Design the streamlined nose shell of an underwater glider; it is full of sea water at all depths. Take x forward from its rear rim, and angles from port over the top.

The hull ahead of which it sits is 100 mm in radius. Its seat tapers from radius 95.4 at x 0 to 94.6 at x 14, with M4 threads at x 7 at 45, 135, 225 and 325°. The nose ends at x 200. There a water intake tube, 12 mm outside, comes out on the axis; its 16 mm collar has its front face at x 194.9, and the shell must keep the tube from coming out. An altimeter, 40 mm across and 56 long, is centred at x 124, 20 below the axis, and looks down and 26° forward; nothing may cover its face. A 25 mm probe, 39 above the axis, reaches x 130.

The yearly need is 30. Tooling must stay cheap, and wet lay-up isn't possible.

With water inside and out, the shell only has to hold its shape in flow and handling. I form it from ASA sheet over a plug, the cheapest tool for 30 a year, and paint it. The finished wall is 4.3 mm. The rim is then 95.7 in inside radius, 0.3 mm over the seat.

The profile falls from radius 100 at the rim to 94 at x 50, 80 at x 100 and 59 at x 150, and closes to radius 6 at the tip. This clears the probe, which reaches 51.5 from the axis. A 12.5 mm hole in the tip passes the 12 mm tube but not its 16 mm collar. The shell's inner face stands just ahead of the collar and keeps the tube in.

The altimeter looks through a 44 mm hole, cut along its own tilted axis, so the edge stays 2 mm clear of the 40 mm body all round. Three 8 mm holes at x 42 flood and drain the nose. Four countersunk M4 screws hold the rim.

The part in build123d (millimetres):

```python
"""Nose fairing. Flooded; its tip holds the water intake tube.

Built with z forward from the rear rim (the brief's x), x to port and y up. LENGTH, NOSE_X and ALTIMETER_AT count from the glider's tail; the rim is at 1800.
"""

import math
from build123d import *

LENGTH, HULL_R = 2000, 100
AFT_TUBE_X = 290
AFT_TUBE, WING_RING, MID_TUBE, FIN_TUBE, JOINT_RING, FORE_TUBE, FRONT_BAND = 350, 40, 260, 220, 30, 600, 10  # seams
WING_RING_X = AFT_TUBE_X + AFT_TUBE
MID_TUBE_X = WING_RING_X + WING_RING
FIN_TUBE_X = MID_TUBE_X + MID_TUBE
JOINT_RING_X = FIN_TUBE_X + FIN_TUBE
FORE_TUBE_X = JOINT_RING_X + JOINT_RING
FRONT_CAP_X = FORE_TUBE_X + FORE_TUBE
NOSE_X = FRONT_CAP_X + FRONT_BAND
CLEAR = {2: 2.2, 3: 3.4, 4: 4.5, 5: 5.5, 6: 6.6, 8: 9}
SUNK_HEAD = 2.24  # head of ISO 10642 over its thread
SEAT = 14
NOSE_SCREWS = 4
KEY_SHIFT = 10  # one screw is out of step, so that the nose fits one way only
NOSE_SKIN = [(6, LENGTH - NOSE_X), (20, 195), (39, 180), (59, 150), (80, 100), (94, 50), (HULL_R, 0)]
FAIRING_T = 4.3
NOSE_INLET = 12.5
ALTIMETER_WINDOW = 44
FLOOD_D = 8
NOSE_FLOOD = 42
FLOOD_ANGLES = (90, 235, 305)
NOSE_HEAD_R = 99.5
ALTIMETER_AT = (1924, -20)
DIVE_ANGLE = 26
LOW = (Align.CENTER, Align.CENTER, Align.MIN)
HIGH = (Align.CENTER, Align.CENTER, Align.MAX)


def polar(r, angle, centre=(0, 0)):
    return (centre[0] + r * math.cos(math.radians(angle)), centre[1] + r * math.sin(math.radians(angle)))


def facing(way, points):
    """Places whose z points that way, out of the face that the points lie on."""
    return [Plane(origin=p, z_dir=way).location for p in points]


def around(r, z, angles):
    return [Plane(origin=(*polar(r, a), z), z_dir=(*polar(1, a), 0)).location for a in angles]


def disc(d, z0, z1, at=(0, 0), mode=Mode.ADD):
    with Locations((*at, min(z0, z1))):
        Cylinder(d / 2, abs(z1 - z0), align=LOW, mode=mode)


def bore(d, z0, z1, at=(0, 0)):
    disc(d, z0, z1, at, Mode.SUBTRACT)


def drill(places, d, depth):
    with Locations(*places):
        Cylinder(d / 2, depth, align=HIGH, mode=Mode.SUBTRACT)


def countersink(places, d, depth, above=0):
    """A clearance hole for an ISO 10642 screw; the seat is opened upward where the face is curved."""
    drill(places, CLEAR[d], depth)
    r = SUNK_HEAD * d / 2 + above
    with Locations(*[place * Pos(0, 0, above) for place in places]):
        Cone(d / 2, r, r - d / 2, align=HIGH, mode=Mode.SUBTRACT)
        Cylinder(r, 2, align=LOW, mode=Mode.SUBTRACT)


NOSE_ANGLES = [45 + k * 360 / NOSE_SCREWS + KEY_SHIFT * (k == NOSE_SCREWS - 1) for k in range(NOSE_SCREWS)]
BEAM = (math.sin(math.radians(DIVE_ANGLE)), -math.cos(math.radians(DIVE_ANGLE)))  # forward and upward parts of the altimeter's beam, which is plumb in a dive


def fairing_section(skin, wall=0):
    """The half section of what lies a wall's thickness under a skin, which is listed from its blunt end to its rim."""
    way = math.copysign(1, skin[-1][1] - skin[0][1])
    curve = Edge.make_spline([Vector(p) for p in skin])
    inward = [curve @ (k / 12) + (curve % (k / 12)).rotate(Axis.Z, way * 90) * wall for k in range(13)]
    floor, rim = (inward[0].X, skin[0][1] + way * wall), (inward[-1].X, skin[-1][1])
    with BuildSketch(Plane.XZ) as section:
        with BuildLine():
            Spline(floor, *inward[1:-1], rim)
            Polyline(rim, (0, rim[1]), (0, floor[1]), floor)
        make_face()
    return section.sketch


with BuildPart() as fairing:
    revolve(fairing_section(NOSE_SKIN) - fairing_section(NOSE_SKIN, FAIRING_T), Axis.Z)
    bore(NOSE_INLET, 0, LENGTH - NOSE_X)
    countersink(around(NOSE_HEAD_R, SEAT / 2, NOSE_ANGLES), 4, 6, above=1.5)
    drill(around(HULL_R, NOSE_FLOOD, FLOOD_ANGLES), FLOOD_D, 12)
    window = facing((0, -BEAM[1], -BEAM[0]), [(0, ALTIMETER_AT[1], ALTIMETER_AT[0] - NOSE_X)])
    drill(window, ALTIMETER_WINDOW, HULL_R)  # the altimeter looks through here

result = fairing.part
```
